Each of two drive wheels on a floor robot needs a tread that grips wood, tile and short carpet and can catch the edge of an 8 mm door sill. The axle runs 32.5 mm above the floor. The ABS wheel hub is 17 mm wide and tapers from 57 mm diameter on its outboard face to 56.6 mm inboard; a fender passes over the wheel at 33.6 mm radius. The tyre normally carries 7 N, and 13 N when the robot stands on its wheels alone. It passes on 0.2 N m, at most 0.4 N m, in both directions at 88 rpm, on floors that may be wet. Yearly need: 120,000.

Grip and a joint that doesn't creep round the hub are what matter. TPE moulded straight over the hub gives both: 0.4 N m at 28.5 mm radius is 14 N over some 3,000 mm² of joint, a trivial shear, and there is no stretching or gluing. The outside is 65 mm, which leaves 1.1 mm under the fender. A band about 2.2 mm thick carries two rows of 36 blocks, 1.8 mm high, to catch the sill's edge. The rows are staggered by half a pitch, 2.8 mm, and the blocks are about 3 mm long at the tip, so one row always touches as the other leaves and the wheel runs smoothly. The mould parts between the rows, and the blocks narrow toward the faces so that each half draws off.

The part in CadQuery (millimetres):

```python
"""Tyre. Its axis, the axle's, is z and points outboard; the hub's outboard face lies at z = -0.8 and its inboard face at z = -17.8."""

import cadquery as cq

DRAFT = 1.0
TRACK = 223
TYRE_D = 65
TYRE_W = 17
TREAD = 1.8
BLOCKS = 36
HUB_D = 57
ARM_X = 120.8

WHEEL_FACES = (TRACK / 2 - TYRE_W / 2 - ARM_X, TRACK / 2 + TYRE_W / 2 - ARM_X)


def make_tyre():
    (z0, z1), r, step = WHEEL_FACES, TYRE_D / 2, 360 / BLOCKS
    middle = (z0 + z1) / 2
    block = (
        cq.Workplane("XY")
        .polyline([(r - TREAD - 0.5, -1.95), (r - 0.04, -1.6), (r - 0.04, 1.6), (r - TREAD - 0.5, 1.95)])
        .close()
        .extrude(TYRE_W / 2 - 0.3, taper=DRAFT)
        .val()
    )
    tyre = (
        cq.Workplane("XZ")
        .polyline([
            (HUB_D / 2 - 0.2, z0),
            (r - TREAD - 0.15, z0),
            (r - TREAD, middle - 1),
            (r - 0.7, middle - 1),
            (r - 0.7, middle + 1),
            (r - TREAD, middle + 1),
            (r - TREAD - 0.15, z1),
            (HUB_D / 2, z1),
        ])
        .close()
        .revolve(360, (0, 0), (0, 1))
    )
    for row, way in enumerate((-1, 1)):
        blocks = (
            cq.Workplane(cq.Plane((0, 0, middle), (1, 0, 0), (0, 0, way)))
            .polarArray(0, row / 2 * step, 360, BLOCKS)
            .eachpoint(lambda loc: block.moved(loc), True)
        )
        tyre = tyre.union(blocks)
    return tyre


result = make_tyre()
```
